Twenty of these a year link two drives in the hips of a walking robot: one swings the leg sideways, and the other, carried by this part, turns it about the vertical. The two axes cross, and that point is the datum. The roll drive's output face stands upright 95 mm behind it: 80 mm across, with a 30 mm pilot recess, and six M8 threads and two 6 mm dowels on a 54 mm circle. On the inner side the pelvis curves round that face, 59.5 mm from the roll axis, and the part must turn inside it. The yaw drive stands above with its output down. Its body is 110 mm across; its nose is 86 mm across, 13 mm long, and ends 7 mm below the datum, where the next link turns. It has six M5 threads on a 99 mm circle, and two 4.5 mm screw heads there that clock it. The leg brings up to 396 N m about either horizontal axis, and 1.2 kN upward along the yaw axis.

The two faces are square to each other, so the piece is an angle: a 12 mm upright on the roll drive and a 12 mm ring round the yaw drive's nose. The corner between them decides it.

Fore-and-aft torque and weight add up there to 396 + 1.2 × 83 = 496 N m. A plate 94 x 12 mm alone would see 220 MPa and bend visibly. Two gussets, 8.5 mm thick and 22 mm high, run from the upright to beside the drive. They bring the stress to 107 MPa and make the section eight times as stiff. They slope down where the drive's body leaves no room.

I mill it from one block of 7075, since a bolted or welded corner would sit exactly where the moment peaks. The yaw drive's screws come from below with their heads sunk 5 mm, clear of the link that turns there. The piece is symmetric, so one form serves both hips.

The model, in build123d:

```python
"""Hip bracket. Two gussets run from the upright to beside the yaw drive, and carry the leg's fore-and-aft torque."""

import math
from collections import namedtuple
from functools import partial
from types import SimpleNamespace
from build123d import *

LEAD = 0.4  # lead-in chamfer of seats and spigots
WAY = {"x": Vector(1, 0, 0), "y": Vector(0, 1, 0), "z": Vector(0, 0, 1)}
PITCH = {2: 0.4, 2.5: 0.45, 3: 0.5, 4: 0.7, 5: 0.8, 6: 1, 8: 1.25}
CLEARANCE = {2: 2.4, 2.5: 2.9, 3: 3.4, 4: 4.5, 5: 5.5, 6: 6.6, 8: 9}
COUNTERBORE = {"ISO4762": {2: 4.4, 2.5: 5.2, 3: 6.5, 4: 7.6, 5: 9.5, 6: 11, 8: 14}, "ISO7380": {3: 6.5, 4: 8, 5: 10.5, 6: 11.5, 8: 15}}


def across(axis, w):
    """The sketch plane square to an axis at w. Its coordinates are (y, z), (x, z) or (x, y)."""
    return {"x": Plane.YZ.offset(w), "y": Plane.XZ.offset(-w), "z": Plane.XY.offset(w)}[axis]


def shape(points, r=0):
    """A polygon with corners of radius r; a third number gives a corner its own radius."""
    corners = []
    for a, b, c in zip([points[-1], *points[:-1]], points, [*points[1:], points[0]]):
        at, radius = Vector(*b[:2]), b[2] if len(b) > 2 else r
        back, on = Vector(*a[:2]) - at, Vector(*c[:2]) - at
        half = math.radians(back.get_angle(on)) / 2
        if not radius or half > 1.5707:
            corners.append((at,))
            continue
        run = min(radius / math.tan(half), 0.48 * back.length, 0.48 * on.length)
        crown = at + (back.normalized() + on.normalized()).normalized() * (run * math.tan(half) * (1 / math.sin(half) - 1))
        corners.append((at + back.normalized() * run, crown, at + on.normalized() * run))
    return closed(corners)


def closed(corners):
    edges = []
    for this, following in zip(corners, [*corners[1:], corners[0]]):
        edges += [Edge.make_three_point_arc(*this)] if len(this) == 3 else []
        edges.append(Edge.make_line(this[-1], following[0]))
    return Face(Wire(edges))


def disc(d, u=0, v=0):
    return Face(Wire.make_circle(d / 2, Plane((u, v, 0))))


def rect(u0, u1, v0, v1, r=0):
    return shape([(u0, v0), (u1, v0), (u1, v1), (u0, v1)], r)


def both(half):
    """A symmetric outline from its right half, given from the bottom up."""
    return [*half, *((-p[0], *p[1:]) for p in reversed(half))]


def circle_of(count, pcd, start=0, u=0, v=0):
    turns = [math.radians(start + 360 * k / count) for k in range(count)]
    return [(u + pcd / 2 * math.cos(t), v + pcd / 2 * math.sin(t)) for t in turns]


def pad(axis, w0, w1, *sketches, mode=Mode.ADD, at=Location()):
    """Extrudes sketches along an axis from w0 to w1."""
    way = (Rot(*at.orientation) * Pos(WAY[axis])).position
    extrude([s.moved(at * across(axis, min(w0, w1)).location) for s in sketches], amount=abs(w1 - w0), dir=way, mode=mode)


pocket = partial(pad, mode=Mode.SUBTRACT)


def chamfered(profile):
    """(radius, place) points of a turned profile that is given as (diameter, place) or (diameter, place, chamfer)."""
    points = [Vector(p[0] / 2, p[1]) for p in profile]
    out = []
    for k, (p, at) in enumerate(zip(profile, points)):
        out += [at + (points[n % len(points)] - at).normalized() * p[2] for n in (k - 1, k + 1)] if len(p) > 2 else [at]
    return [(p.X, p.Y) for p in out]


def turned(profile, axis="z", u=0, v=0, mode=Mode.ADD, at=Location()):
    """Revolves a profile about an axis through (u, v)."""
    place = at * Plane(across(axis, 0).from_local_coords((u, v)), z_dir=WAY[axis]).location
    revolve(shape(chamfered(profile)).moved(place * Plane.XZ.location), Axis.Z.located(place), mode=mode)


def bored(axis, mouth, floor, d, u=0, v=0, at=Location()):
    """A bore with a lead-in at its mouth."""
    turned([(0, mouth), (d + 2 * LEAD, mouth), (d, mouth + math.copysign(LEAD, floor - mouth)), (d, floor), (0, floor)], axis, u, v, Mode.SUBTRACT, at)


def spigot(axis, root, tip, d, at=Location()):
    """A spigot or journal with a lead-in at its tip."""
    turned([(0, root), (d, root), (d, tip, LEAD), (0, tip)], axis, at=at)


def sleeve(bore, d, w0, w1, edge=0, mouth=0):
    """The profile of a plain ring, with chamfers outside and in the bore."""
    outer, inner = ((size,) if size else () for size in (edge, mouth))
    return [(bore, w0, *inner), (d, w0, *outer), (d, w1, *outer), (bore, w1, *inner)]


class Bolts(namedtuple("Bolts", "d length way head grip spots kind", defaults=["ISO4762"])):
    """A set of screws that point along way ("-x"), bear at the coordinate head and pass grip before their thread."""

    def places(self):
        ahead = WAY[self.way[1]] * (1 if self.way[0] == "+" else -1)
        return [Plane(across(self.way[1], self.head).from_local_coords(spot), z_dir=-ahead).location for spot in self.spots]

    def opposite(self):
        return self._replace(way=("+" if self.way[0] == "-" else "-") + self.way[1], head=-self.head)


def drilled(bolts, profile, at):
    hole = Solid.revolve(shape(chamfered(profile)).moved(Plane.XZ.location), 360, Axis.Z)
    add([hole.moved(at * place) for place in bolts.places()], mode=Mode.SUBTRACT)


def clear(bolts, sink=0, at=Location()):
    """Clearance holes for a set of screws, with counterbores sink deep."""
    d, wide = CLEARANCE[bolts.d], COUNTERBORE[bolts.kind][bolts.d]
    drilled(bolts, [(0, -bolts.grip), (d, -bolts.grip), (d, 0), *([(wide, 0), (wide, sink)] if sink else []), (0, sink)], at)


def tap(bolts, through=0, at=Location()):
    """Tapped holes for a set of screws: blind, with their core hole, or through a wall of that thickness."""
    d, p, mouth = bolts.d, PITCH[bolts.d], -bolts.grip
    end = mouth - through if through else -bolts.length - 2 * p
    floor = [(0, end)] if through else [(d - p, end), (d - p, end - 2 * p), (0, end - 2 * p)]
    drilled(bolts, [(0, mouth), (d, mouth), (d, end), *floor], at)


def dowel_holes(pins, past=0, at=Location(), play=None):
    """Dowels are laid out like screws. These are their sliding holes along the grip; a blind one goes past the dowel's end."""
    drilled(pins, sleeve(0, pins.d + (play or SEAT), -pins.grip, past), at)


Roller = namedtuple("Roller", "bore od width pitch roller kn grams")
Motor = namedtuple("Motor", "od stack ends gap bore lead torque grams ridge", defaults=[0])  # ridge: how far a stop stands into the rotor's bore
Gears = namedtuple("Gears", "size ratio torque od width teeth pcd screw count shaft cup boss grams stages", defaults=[None])  # width: what the housings clamp of the ring
Stages = namedtuple("Stages", "output input rim collar pin bore")  # both face widths; the ring between its lugs, and its collar; the planets' hollow pins
Boss = namedtuple("Boss", "d thick bore pcd screw dowels", defaults=[None])
Cap = namedtuple("Cap", "size od high room bridge pin lead_y lead_wide lead_slot window")  # bridge: what the transistors cover of the board; window: half width and inner edge
Socket = namedtuple("Socket", "size kind wide long high x mouth plug pins grams")  # x: from the board's middle; plug: how far it stands out; pins: x from the socket's middle, y from its mouth, hole
Driver = namedtuple("Driver", "name inlet outlet fuse")  # a driver board; fuse: amperes, before an outlet that is smaller than the inlet
ROLLERS = {25: Roller(25, 41, 8, 32.7, 3, 3.83, (29, 21)), 30: Roller(30, 55, 10, 42.1, 3.8, 8.36, (71, 49)), 40: Roller(40, 65, 10, 52, 3.8, 10.6, (93, 67)),
           50: Roller(50, 80, 13, 64.3, 4.9, 20.9, (157, 113)), 70: Roller(70, 100, 13, 84.2, 4.9, 27.7, (200, 150))}
MOTORS = {40: Motor(40, 8, 3.5, 25.5, 17, 1, 0.1, (60, 22)), 70: Motor(70, 10, 5, 51, 40, 1.8, 0.75, (193, 72)), 85: Motor(85, 13, 5.5, 63, 51, 1.8, 1.4, (334, 112), 1),
          100: Motor(100, 15, 6, 75, 62, 1.8, 2.4, (507, 179), 1), 150: Motor(150, 14, 5, 116, 104, 2.6, 5, (930, 253), 1)}
BALLS = {"686": (6, 13, 5), "6800": (10, 19, 5), "6801": (12, 21, 5), "6802": (15, 24, 5), "6805": (25, 37, 7)}
XT30 = Socket("large", "XT30 (2+2), keyed, 500 V 15 A, 30 A for a minute", 14, 12, 5.4, 7.7, 37, 15, [(-4.3, -10, 2), (0.7, -10, 2), (4.6, -11, 0.8), (4.6, -9, 0.8)], 2)
XT60 = Socket("heavy", "XT60 (2+2), keyed, 500 V 30 A, 60 A for a minute", 20, 12, 8.2, 9.2, 35.5, 16, [(-5.8, -9.5, 2.8), (1.4, -9.5, 2.8), (7.2, -10.5, 0.8), (7.2, -8.5, 0.8)], 4)
LARGE_CAP = Cap("large", 80, 8, 67, (-18, 18, -17.8, -3), 2, 30, 12, 4.4, (20.2, 22.5))
LARGE = Driver("large", XT30, XT30, 0)
HEAVY = Driver("heavy", XT60, XT30._replace(x=XT60.x), 15)
SEAT = 0.02
SLIDE = 0.05
EASY = 0.15
DOWEL_PLAY = 0.03  # of the dowels that stand far apart and carry load: on the largest outputs
NOSE_FLANGE = 3
PILOT = 2
CAP_SCREW = 2.5
BRAKE_HIGH = 9
BRAKE_PCD = 48
STAGE_PLATE = 2
STAGE_GAP = 0.5
ENCODER_ROOM = 3.5
STOCK_LENGTHS = (4, 5, 6, 8, 10, 12, 14, 16, 18, 20, 22, 25, 30, 35, 40, 45, 50, 55, 60)


def screws(d, way, head, grip, most, spots, kind="ISO4762"):
    """The longest stock screws that engage no more than most."""
    return Bolts(d, max(n for n in STOCK_LENGTHS if n <= grip + most + 1e-6), way, head, grip, spots, kind)


def drive_size(name, od, nose, face, lip, seat, roller, motor, balls, gears, mount, out, dowels, pilot, rating, cap=LARGE_CAP, driver=LARGE, brake=False,
               hollow=0, lead_y=0, wall=5, wall_boss=0, ring_dowel=0, square=0):
    """One size of drive. Its output face is z = 0 and its body lies below; the depths follow from the parts.
    wall: between gears and motor; wall_boss thickens it inside the winding. square: the size across four flats, with the screws in the corners."""
    m = SimpleNamespace(**locals())
    m.roller, m.motor, m.ball, m.wave = ROLLERS[roller], MOTORS[motor], BALLS[balls], bool(gears.boss)
    m.barrel = m.motor.od + 10
    m.z_split, m.z_roller = -seat - NOSE_FLANGE, -lip - m.roller.width
    m.z_ring = m.z_roller - PILOT - gears.cup
    m.z_wall = m.z_ring - gears.width
    m.z_well = m.z_wall if m.wave else m.z_ring - gears.stages.output - STAGE_PLATE - gears.stages.input - 2 * STAGE_GAP  # where the gears end
    m.back = PILOT - m.z_wall  # depth of the gear housing's rear face
    m.z_floor, m.z_boss, m.z_hub = m.z_wall - wall, m.z_wall - wall - wall_boss, m.z_well - wall
    m.z_stack = m.z_floor - 1 - m.motor.ends
    m.z_shield = m.z_stack - m.motor.stack - m.motor.ends - 1
    m.z_rim, m.z_back = m.z_shield - PILOT, m.z_shield - 4  # the motor housing's rim, and the rear face of the shield's flange
    m.z_board = m.z_shield - (BRAKE_HIGH + 3 if brake else 2) - ENCODER_ROOM
    m.long = cap.high - m.z_board
    m.spigot = hollow or gears.od
    m.seal = face + 2 * (lip - 1)
    m.free = 0 if m.wave else lip + PILOT  # a link's screws pass the flange of a planetary drive and hold in its carrier
    m.bite = 1.6 * out[0] if m.wave else m.roller.width - PILOT
    m.mount_spots, m.out_spots = circle_of(mount[2], mount[1], 180 / mount[2]), circle_of(6, out[1], 30)
    if square:
        m.mount_spots = [spot for turn in (-9, 9) for spot in circle_of(mount[2] // 2, mount[1], 45 + turn)]
    m.out_threads = Bolts(out[0], m.free + m.bite, "-z", 0, m.free, m.out_spots)
    m.out_dowels = Bolts(dowels[0], dowels[1], "-z", dowels[2], dowels[2], circle_of(2, dowels[3]))
    m.nose_bolts = Bolts(CAP_SCREW, 8, "-z", -seat, NOSE_FLANGE, circle_of(2, mount[1], 45 if square else 0))  # they keep the drive shut, and their heads clock it in a collar
    ring_bite = wall + wall_boss + 0.5 if wall_boss else min(wall - 0.5, 1.6 * gears.screw)
    top = m.z_split if hollow else m.z_roller  # heads and dowels stay below it; button heads leave a planetary drive floors of 2.5 to 4.5
    head = m.z_ring + 2 if m.wave else m.z_wall - ring_bite + screws(gears.screw, "-z", 0, top - 0.6 * gears.screw - m.z_wall, ring_bite, []).length
    m.ring_bolts = screws(gears.screw, "-z", head, head - m.z_wall, ring_bite, circle_of(gears.count, gears.pcd, 30 * m.wave), "ISO4762" if m.wave else "ISO7380")
    in_ring = 12 - min(6, top - m.z_ring - 0.5)
    m.ring_dowels = ring_dowel and Bolts(ring_dowel, 12, "+z", m.z_ring - in_ring, in_ring, [spot for s in (1, -1) for spot in circle_of(2, gears.pcd, s * (45 if square else 15))])
    if m.wave:
        boss = gears.boss
        m.cup_bolts = screws(boss.screw, "+z", m.z_roller - PILOT - boss.thick, boss.thick + 2 * PILOT, 1.7 * boss.screw, circle_of(6, boss.pcd))
    m.cup_dowels = m.wave and boss.dowels and m.cup_bolts._replace(d=boss.dowels[0], length=boss.dowels[1], spots=circle_of(2, boss.dowels[2], 90))
    m.one_cap = cap.od == m.barrel  # the cap's screws hold the end shield too
    sunk = -m.long + CAP_SCREW + 0.5
    m.cap_bolts = screws(CAP_SCREW, "+z", sunk, (m.z_rim if m.one_cap else m.z_board) - sunk, 6.5, circle_of(4, cap.od - 5.5, 45))
    m.shield_bolts = screws(CAP_SCREW, "+z", m.z_back, m.z_rim - m.z_back, 5, circle_of(4, m.barrel - 5, 45))
    m.brake_bolts = Bolts(CAP_SCREW, 12, "+z", m.z_shield - 3 - BRAKE_HIGH, BRAKE_HIGH, circle_of(2, BRAKE_PCD))
    return m


W32 = drive_size("W32", 132, 108, 80, 6, 13, 70, 100, "6801", Gears(32, 160, 178, 110, 14, 81.3, 100, 4, 12, 11, 28, Boss(52, 5, 26, 40, 6, (6, 20, 40)), (450, 170, 270)), (5, 121, 8), (6, 58), (6, 20, 7, 58), 30, (178, 320, 120),
                 brake=True, wall=10, ring_dowel=4, square=116)
P100 = drive_size("P100", 110, 86, 62, 6, 13, 50, 100, "6801", Gears(88, 25, 80, 88, 13, 70, 80, 3, 12, 8, 3, None, (157, 463, 12), Stages(12.5, 3.5, 77, 73, 14, 11)),
                  (5, 99, 6), (6, 40), (4, 16, 4, 44), 20, (57, 160, 336), ring_dowel=4)
P150 = drive_size("P150", 160, 108, 80, 6, 13, 70, 150, "6802", Gears(116, 25, 200, 116, 18, 95, 109.5, 4, 12, 10, 2, None, (336, 860, 22), Stages(15, 3.5, 104, 101, 20, 16)),
                  (6, 134, 8), (8, 54), (6, 20, 5, 54), 30, (118, 396, 336), driver=HEAVY, hollow=154, lead_y=66, wall_boss=2, ring_dowel=4)
SCREW_HEADS = {"ISO4762": {2: (3.8, 1.5), 2.5: (4.5, 2), 3: (5.5, 2.5), 4: (7, 3), 5: (8.5, 4), 6: (10, 5), 8: (13, 6)}, "ISO7380": {3: (5.7, 2), 4: (7.6, 2.5), 5: (9.5, 3), 6: (10.5, 4), 8: (14, 5)}}


def heading(place, way):
    vector = WAY[way[1]] * (1 if way[0] == "+" else -1) if isinstance(way, str) else Vector(way).normalized()
    return [round(c, 7) for c in (place * Pos(vector)).position - place.position]


class Seat:
    """Where a drive sits in a link: its output face is at that point and looks that way, and its plug lies toward plug."""

    def __init__(self, m, way, at, plug, grip, kind="ISO4762"):
        z, y = Vector(heading(Location(), way)), Vector(heading(Location(), plug))
        self.m, self.place, d = m, Plane(at, x_dir=y.cross(z), z_dir=z).location, m.mount[0]
        self.out = screws(m.out[0], "-z", grip, grip + m.free, m.bite, m.out_spots, kind)  # the driven link, grip thick, onto the output
        self.rear = screws(d, "-z", -m.seat, m.back - m.seat, 2 * d, m.mount_spots)  # through the gear housing into a link behind it
        if m.wave:  # through the gear housing into a link round the nose
            self.front = screws(d, "+z", -m.back, m.back - m.seat, m.seat - 1, m.mount_spots)
        else:  # through a link round the nose into the gear housing
            self.front = screws(d, "-z", -1 - d, -1 - d - m.z_split, 8, m.mount_spots)

    def hub(self, sink=0, at=None, past=0.6):
        """Spigot, screw holes and dowel holes of the driven link; those go past the dowels' ends."""
        at = self.place if at is None else at
        spigot("z", 0, -PILOT, self.m.pilot - SLIDE, at)
        clear(self.out, sink, at)
        dowel_holes(self.m.out_dowels, past, at, DOWEL_PLAY if self.m in (W32, P150) else SEAT)

    def nose(self):
        """The bore for the nose, and two holes for the heads that clock it."""
        bored("z", -self.m.seat, -1, self.m.nose, at=self.place)
        pocket("z", -self.m.seat, -1, *(disc(SCREW_HEADS["ISO4762"][CAP_SCREW][0] + 0.2, *spot) for spot in self.m.nose_bolts.spots), at=self.place)

    def collar(self, under=0):
        """Bore and screw holes of a link round the nose."""
        self.nose()
        if self.m.wave:
            tap(self.front, self.m.seat - 1, self.place)
        else:
            clear(self.front, self.m.mount[0] + under, self.place)

    def cradle(self, through=0):
        """Bore and tapped holes of a link round the motor."""
        bored("z", -self.m.back, -self.m.long - 1, self.m.barrel + EASY, at=self.place)
        tap(self.rear, through, self.place)


ROLL_Y = 95
YAW_Z = -7
HIP_PLATE = 12
HIP_ROLL = Seat(P150, "-y", (0, ROLL_Y, 0), "+z", HIP_PLATE)
GUSSET_X, GUSSET_TOP, BRACKET_HALF = 38.5, 28, 47
HIP_YAW = Seat(P100, "-z", (0, 0, YAW_Z), "-y", 7)

half, ring, top, face = P150.face / 2, P100.od / 2 + 2, HIP_PLATE / 2, ROLL_Y - HIP_PLATE
plan = shape(both([(ring, 0), (ring, 34, 60), (BRACKET_HALF, 70, 30), (BRACKET_HALF, ROLL_Y)]))
with BuildPart() as bracket:
    pad("z", -top, GUSSET_TOP, plan)
    pocket("z", top, half, disc(P100.od + 1), rect(-GUSSET_X, GUSSET_X, 0, face, 8.3))
    pocket("x", -ring, ring, shape([(-1, top), (14, top, 9), (44, GUSSET_TOP, 20), (face, GUSSET_TOP), (face, half), (-1, half)]))  # gussets
    pad("z", -top, top, disc(2 * ring))
    pad("y", face, ROLL_Y, shape(both([(BRACKET_HALF, -half, 19), (BRACKET_HALF, half - 6), (BRACKET_HALF - 6, half)])))
    HIP_YAW.collar()
    HIP_ROLL.hub()

result = bracket.part
```
